This hub carries a free-running track wheel, 142 mm across, on a fixed axle. Taking the hub's outer end face as datum, the wheel's disc lies on that face and its 62 mm bore is open inboard; three M5 screws come through the disc on a 25 mm radius and reach 8 mm past the face. Two 15 x 32 x 9 bearings sit inside with 23 mm between them, the outer one flush with the face, where the disc retains its ring; inboard of them a 20 x 28 x 7 lip seal runs on the axle, and the axle's fixed collar begins 55 mm from the face. The wheel turns while the load, up to 520 N radially, keeps its direction. It works in snow, grit and meltwater, and 12 are needed a year.

The hub has to hold two bearings and a seal on one line and centre the wheel, so I turn it from 6061-T6 bar and anodise it with the seats masked.

- **Bearing bore:** 31.98 mm, the middle of N7. The outer rings turn against a standing load and would creep in a loose seat.
- **Shoulder:** a 26 mm bore, 2 mm long, stops the inboard bearing. The wheel's disc closes the other end, so no retaining ring is needed.
- **Seal pocket:** 28 mm bore, 8 deep for the 7 mm seal.
- **Body:** 40 mm outside leaves a 4 mm wall round the bearings.
- **Flange:** 61.9 mm across centres the wheel in its 62 bore. At 8 mm thick it gives each M5 screw ten turns of thread.

The hub is 51 mm long and ends 4 mm short of the axle's collar.

The model, in CadQuery:

```python
"""Idler hub. z runs outward along the axle from the middle of the track; the outer end face, the brief's datum, lies at z = 10."""

import cadquery as cq

LEAD_IN = 0.5
WHEEL_SCREW_R = 25
HUB_D = 62
HUB_FACE = 10
HUB_FLANGE = 8
BEARING_D = 32
BEARING_W = 9
SPACER_L = 23
SEAL_D = 28
SEAL_W = 7
HUB_SEAT_D = BEARING_D - 0.02
IDLER_BEARING_Z = HUB_FACE - 2 * BEARING_W - SPACER_L
IDLER_SEAL_Z = IDLER_BEARING_Z - 2
IDLER_HUB_END = IDLER_SEAL_Z - SEAL_W - 1

barrel = (
    cq.Workplane("XY", origin=(0, 0, IDLER_HUB_END))
    .circle(40 / 2)
    .extrude(HUB_FACE - HUB_FLANGE - IDLER_HUB_END)
)

# Pilot flange and barrel
hub = (
    cq.Workplane("XY", origin=(0, 0, HUB_FACE - HUB_FLANGE))
    .circle((HUB_D - 0.1) / 2)
    .extrude(HUB_FLANGE)
    .faces("<Z")
    .edges()
    .chamfer(LEAD_IN)
    .union(barrel)
)

# Stepped bore: bearing seat from the outer face, seal seat from the inner end
hub = (
    hub.faces(">Z")
    .workplane(origin=(0, 0, HUB_FACE))
    .hole(SEAL_D - 2)
    .faces(">Z")
    .workplane(origin=(0, 0, HUB_FACE))
    .hole(HUB_SEAT_D, HUB_FACE - IDLER_BEARING_Z)
    .faces("<Z")
    .workplane(origin=(0, 0, IDLER_HUB_END))
    .hole(SEAL_D, IDLER_SEAL_Z - IDLER_HUB_END)
)

# Lead-ins at both ends and on the lip between the seats
hub = (
    hub.faces("<Z or >Z")
    .edges()
    .chamfer(LEAD_IN)
    .edges(cq.selectors.RadiusNthSelector(0))
    .chamfer(LEAD_IN)
)

# Wheel screws
hub = (
    hub.faces(">Z")
    .workplane(origin=(0, 0, HUB_FACE))
    .polarArray(WHEEL_SCREW_R, 60, 360, 3)
    .hole(5)
)

result = hub
```
